Between a robot's roll reducer and its forearm sits a short hollow shaft, 300 a year, that carries 165 Nm of tilting moment and 56 Nm of torque and runs in a grease seal. With the reducer's output face as datum, that output is 90 mm across, has twelve M3 screws on an 84 mm circle coming from its far side and a centring ring of 61 mm outside diameter and 53 mm bore, 2 mm high; the seal's lip rides on 75 mm between 6 and 11 mm; the forearm's end face lies at 12 mm, with a 68 mm recess to 15 mm, a 32 mm opening in the recess's floor and eight M5 threads on 50 mm. A plastic cable tube, 26 mm outside where the shaft grips it and 20.4 mm through the reducer, with a 35.5 mm flange 2 mm thick, passes through the middle and must be held.

The seal's lip would wear a groove in aluminium, so the shaft is turned from C45 and its 75 mm track is ground. The whole piece is 15 mm long.

At the reducer a 90 mm flange, 5 mm thick, is tapped through for the twelve M3 screws. The tilting moment loads the worst with 4 × 165 / (12 × 0.084) = 655 N. The eight M5 screws into the forearm see 4 × 165 / (8 × 0.05) = 1,650 N, well inside their clamping force.

Their heads have to hide inside. A 61 mm room, 7.5 mm deep, holds the 5 mm heads and the reducer's 2 mm centring ring with 0.5 mm to spare, and its wall centres that ring. A 7.5 mm web remains under the heads.

The far end is a 67.96 mm spigot for the forearm's recess. A 36 × 2 mm pocket in it takes the tube's flange, which the forearm then traps.

The model, in build123d:

```python
"""Forearm shaft."""

import math
from collections import namedtuple
from build123d import *

OFFSET = 50  # axis 3 to axis 4
FOREARM = 487  # axis 3 to the wrist centre, along axis 4
PLAY = 0.04
PITCH = {3: 0.5, 4: 0.7, 5: 0.8, 6: 1, 8: 1.25, 12: 1.75}
CLEAR = {3: 3.4, 4: 4.5, 5: 5.5, 6: 6.6}


def way(side):
    """The unit vector of "+X", "-Y" and so on."""
    return Vector(*[float(side[0] + "1") * (axis == side[1]) for axis in "XYZ"])


def point(axis, level, across):
    """A point at that level on an axis; across are the other two coordinates, in the order x, y, z."""
    return Vector(*across[:"XYZ".index(axis)], level, *across["XYZ".index(axis):])


def stand(side, level, across=(0, 0), turn=0):
    """The place of a piece whose own Z points to that side."""
    x_dir = way("+Y" if side[1] == "X" else "+X")
    return Plane(point(side[1], level, across), x_dir, way(side)).location * Rot(0, 0, turn)


def polar(radius, angles, centre=(0, 0)):
    return [(centre[0] + radius * math.cos(math.radians(a)), centre[1] + radius * math.sin(math.radians(a))) for a in angles]


def bolt_circle(d, count, centre=(0, 0)):
    return polar(d / 2, [(k + 0.5) * 360 / count for k in range(count)], centre)


class Holes(namedtuple("Holes", "kind side level points d depth through bore sink pitch", defaults=(False, 0, 0, 0))):
    """Like holes that enter a face at that level, from that side."""

    @property
    def floor(self):
        return self.level - self.depth * float(self.side[0] + "1")

    def at(self, lift=0):
        return [stand(self.side, self.level, p) * Pos(0, 0, lift) for p in self.points]


def tapped(side, level, points, m, depth, through=False, pitch=0):
    return Holes("tap", side, level, points, m, depth, through, pitch=pitch or PITCH[m])


def drilled(side, level, points, d, depth):
    return Holes("drill", side, level, points, d, depth, True)


def seat(side, level, d, depth, centre=(0, 0), lead=0.5, through=False):
    """A bored seat with a lead-in chamfer."""
    return Holes("seat", side, level, [centre], d, depth, through, sink=lead)


Gear = namedtuple("Gear", "outer inner spline ring flex hat_circle spline_circle m shaft bore span hub boss", defaults=[0] * 5)
HOLLOW_20 = Gear(90, 75, 15, 25, 51, 84, 67, 3, 27, 21, (-23, 40), 50, 6)  # its rollers bear 187 N m; the loaded forearm asks 165 at most
GEAR_SCREWS = 12
Ring = namedtuple("Ring", "bore outer width")
ROLL_SEAL = Ring(75, 95, 5)
ROLL = (0, OFFSET)
COLLAR_FRONT = 128
CASE_SEAT = seat("+X", COLLAR_FRONT, ROLL_SEAL.outer, ROLL_SEAL.width, ROLL)
CASE_ROOM = seat("+X", CASE_SEAT.floor, HOLLOW_20.outer + 2, 36, ROLL, 0)
CASE_PILOT = seat("+X", CASE_ROOM.floor, HOLLOW_20.inner, 10, ROLL)
SHAFT_X = CASE_PILOT.floor + HOLLOW_20.spline + HOLLOW_20.ring
SHAFT_H, SHAFT_FLANGE, SHAFT_WALL, SHAFT_ROOM, SHAFT_HOLE, SHAFT_SPIGOT = 15, 5, 7.5, 61, 26, 68
SHAFT_RECESS = (36, 2)  # the forearm traps the cable tube's flange in it
SHAFT_THREADS = tapped("-Z", 0, bolt_circle(HOLLOW_20.hat_circle, GEAR_SCREWS), 3, SHAFT_FLANGE, True)
NECK_X = SHAFT_X + SHAFT_H - 3 - FOREARM
NECK_WALL = 17
NECK_SEAT = seat("-X", NECK_X, SHAFT_SPIGOT, 3)
NECK_THREADS = tapped("-X", NECK_SEAT.floor, bolt_circle(50, 8), 5, NECK_WALL - NECK_SEAT.depth, True)
SHAFT_HOLES = drilled("+Z", SHAFT_H, NECK_THREADS.points, CLEAR[5], SHAFT_WALL)


def shape(points, radius=0):
    with BuildSketch() as sketch:
        Polygon(*points, align=None)
        if radius:
            fillet(sketch.vertices(), radius)
    return sketch.sketch


def turned(profile, mode=Mode.ADD):
    """Revolves (radius, z) points about Z."""
    revolve(Plane.XZ * shape(profile), Axis.Z, mode=mode)


def hole_profile(holes):
    r, depth = holes.d / 2, holes.depth + holes.through
    if holes.kind == "seat":
        return [(r + holes.sink, 0), (r, -holes.sink), (r, -depth), (0, -depth)][not holes.sink:]
    mouth = [(holes.bore / 2, 0), (holes.bore / 2, -holes.sink), (r, -holes.sink)] if holes.bore else [(r, 0)]
    if holes.through:
        return [*mouth, (r, -depth), (0, -depth)]
    core, more = ((holes.d - holes.pitch) / 2, 3 * holes.pitch) if holes.kind == "tap" else (r - 0.1, 1)
    return [*mouth, (r, -depth), (core, -depth), (core, -depth - more), (0, -depth - more - core * math.tan(math.radians(20)))]


def drill(*patterns):
    for holes in patterns:
        with BuildPart() as tool:
            above = 0 if holes.kind == "seat" else 1
            profile = hole_profile(holes)
            turned([(0, above), (profile[0][0], above), *profile[not above:]])
        add([place * tool.part for place in holes.at()], mode=Mode.SUBTRACT)


def stepped(outside, inside, lead=0.5):
    """A section from (diameter, from, to) steps along Z, with its outer corners chamfered; inside is empty for a solid piece."""
    inside = inside or [(0, outside[0][1], outside[-1][2])]
    points = [(d / 2, z) for d, *span in outside for z in span] + [(d / 2, z) for d, *span in inside[::-1] for z in span[::-1]]
    profile = []
    for a, b, c in zip(points[-1:] + points, points, points[1:] + points[:1]):
        first, second = Vector(b) - Vector(a), Vector(c) - Vector(b)
        if b[0] and first.cross(second).Z > 0 and abs(first.dot(second)) < 1e-6 and min(first.length, second.length) > 2 * lead + 0.1:
            profile += [tuple(Vector(b) - first.normalized() * lead)[:2], tuple(Vector(b) + second.normalized() * lead)[:2]]
        else:
            profile.append(b)
    return profile


ROLL_TRACK_END = SHAFT_H - NECK_SEAT.depth - 0.5
FOREARM_SHAFT = stepped([(HOLLOW_20.outer, 0, SHAFT_FLANGE), (ROLL_SEAL.bore, SHAFT_FLANGE, ROLL_TRACK_END), (SHAFT_SPIGOT - PLAY, ROLL_TRACK_END, SHAFT_H)],
                        [(SHAFT_ROOM, 0, SHAFT_H - SHAFT_WALL), (SHAFT_HOLE, SHAFT_H - SHAFT_WALL, SHAFT_H - SHAFT_RECESS[1]), (SHAFT_RECESS[0], SHAFT_H - SHAFT_RECESS[1], SHAFT_H)])


def make_round(profile, *holes):
    with BuildPart() as piece:
        turned(profile)
        drill(*holes)
    return piece.part


result = make_round(FOREARM_SHAFT, SHAFT_THREADS, SHAFT_HOLES)
```
